- Anchors four strings on a ukulele's 1.8 mm soundboard and holds the saddle that they cross.
- Datum: the saddle's centreline, on the soundboard's flat outer face.
- Saddle: 49.6 mm long with round ends, 2.3 mm thick, 6.5 mm high. Its top must stand 9.5 mm up, and it must lift out for adjustment.
- Strings: 14 mm apart; 0.52, 0.66, 0.74 and 0.57 mm thick. The player changes them, tying a stopper knot up to 1.8 mm across.
- Pull toward the neck: up to 35 N a string at pitch, 220 N in all at worst.
- A pad 74 × 28 mm stiffens the soundboard from inside.
- It should be light, as it moves with the soundboard.
- Yearly number: 40.

Tipping governs the footprint: 220 N acts 9.5 mm above the glue. On 66 × 17 mm, peel at the rear edge is 6 × 2090/(66 × 17²) = 0.7 MPa and shear 0.2 MPa. Most of the width, 12 mm, lies behind the saddle.

I mill it from rosewood, hard enough for the string cuts. It is 6.5 mm high, with the ends scooped to 2.5 mm to save weight. The saddle slot is 50 × 2.4 mm, its floor 3 mm up, so the saddle stands at 9.5 mm and lifts out.

Each string drops into a saw cut, open at the top and rear, 0.06 to 0.09 mm wider than itself. Its knot pulls against the flat floor of a 3 mm pocket in the rear face, so changing a string needs no tool. A 1.8 mm knot on the A string bears on about 1.5 mm², or 23 MPa at pitch. That may dent the seat and needs a trial.

The part in FreeCAD (millimetres):

```python
"""Bridge."""

import FreeCAD as App
import Part
from FreeCAD import Vector

BRIDGE_PITCH = 14
GROOVE_W = [0.6, 0.75, 0.8, 0.65]  # sawn for each string
BRIDGE_L, BRIDGE_W, BRIDGE_H, BRIDGE_FRONT, BRIDGE_R = 66, 17, 6.5, 5, 1.5
WING_T, WING_R = 2.5, 6
KNOT_D, KNOT_Z, KNOT_DEPTH, STRING_SLOT_L, STRING_SLOT_H = 3, 3.4, 3, 9, 4.5
SADDLE_L = 50
SADDLE_T = 2.4
SADDLE_SEAT = 3
BRIDGE_REAR = BRIDGE_FRONT - BRIDGE_W
BRIDGE_FLOOR = [(BRIDGE_REAR, BRIDGE_H - STRING_SLOT_H), (BRIDGE_REAR + STRING_SLOT_L, BRIDGE_H)]


def across(pitch):
    return [(1.5 - n) * pitch for n in range(4)]


def string_slots(pitch, floor):
    """A straight saw cut for each string, down to a floor through two points (y, z)."""
    profile = floor + [(y, z + BRIDGE_H) for y, z in floor[::-1]]
    slots = []
    for x, width in zip(across(pitch), GROOVE_W):
        points = [Vector(x - width / 2, y, z) for y, z in profile]
        face = Part.Face(Part.makePolygon(points + points[:1]))
        slots.append(face.extrude(Vector(width, 0, 0)))
    return slots


def slot(length, width, height, z):
    """An upright slot with round ends, centred on the Z axis."""
    r = width / 2
    c = length / 2 - r
    outline = Part.Wire([
        Part.LineSegment(Vector(-c, -r, z), Vector(c, -r, z)).toShape(),
        Part.Arc(Vector(c, -r, z), Vector(c + r, 0, z), Vector(c, r, z)).toShape(),
        Part.LineSegment(Vector(c, r, z), Vector(-c, r, z)).toShape(),
        Part.Arc(Vector(-c, r, z), Vector(-c - r, 0, z), Vector(-c, -r, z)).toShape(),
    ])
    return Part.Face(outline).extrude(Vector(0, 0, height))


bridge = Part.makeBox(BRIDGE_L, BRIDGE_W, BRIDGE_H, Vector(-BRIDGE_L / 2, BRIDGE_REAR, 0))
top_edges = [
    e for e in bridge.Edges
    if e.BoundBox.ZMin > BRIDGE_H - 0.01 and e.BoundBox.XLength > 1
]
bridge = bridge.makeFillet(BRIDGE_R, top_edges)

wings = [  # scooped wings
    Part.makeCylinder(
        WING_R,
        2 * BRIDGE_W,
        Vector(s * BRIDGE_L / 2, -BRIDGE_W, WING_T + WING_R),
        Vector(0, 1, 0),
    )
    for s in (-1, 1)
]
saddle_slot = slot(SADDLE_L, SADDLE_T, BRIDGE_H, SADDLE_SEAT)
knots = [  # a flat seat for each knot
    Part.makeCylinder(KNOT_D / 2, KNOT_DEPTH, Vector(x, BRIDGE_REAR, KNOT_Z), Vector(0, 1, 0))
    for x in across(BRIDGE_PITCH)
]

result = bridge
for tool in wings + [saddle_slot] + string_slots(BRIDGE_PITCH, BRIDGE_FLOOR) + knots:
    result = result.cut(tool)

Part.show(result)
```
